On each of a drone's four folding arms a screwed locking collar slides outward along a 34 mm sleeve when released, and it must not run on down the arm. The sleeve ends on a carbon tube of 30 mm diameter, and the collar has to stop right there. Its inner lip is 34.1 mm in bore and its outside 43 mm. The stop takes no more than a hard pull by hand, say 100 N, in all weathers. 240 a year.

A ring bonded on the tube, against the sleeve's end, is the simplest stop, and it needs no hole in the carbon. An outside diameter of 37 mm overlaps the collar's 34.1 mm lip by 1.45 mm all round, yet stays well inside the collar's own 43 mm.

The bore is 30.2 mm, which leaves 0.1 mm a side for adhesive. At 4 mm long the ring has π x 30 x 4 = 377 mm² of bond, so 100 N puts only 0.27 MPa on it. A 1 mm chamfer takes the corner off the outer end; the end that meets the collar stays square, to keep the full overlap.

It is turned from 6061 bar, bored, parted off and faced, then anodised, which also keeps the aluminium apart from the carbon.

The model, in CadQuery:

```python
"""Stop ring."""

import cadquery as cq

GLUE = 0.2  # on the diameter of a bonded tube
STOP_RING_D, STOP_RING_L, STOP_RING_EDGE = 37, 4, 1
TUBE_D = 30

result = (
    cq.Workplane("XY")
    .circle(STOP_RING_D / 2)
    .extrude(STOP_RING_L)
    .faces(">Z")
    .edges()
    .chamfer(STOP_RING_EDGE)
    .faces(">Z")
    .workplane()
    .hole(TUBE_D + GLUE)
)
```
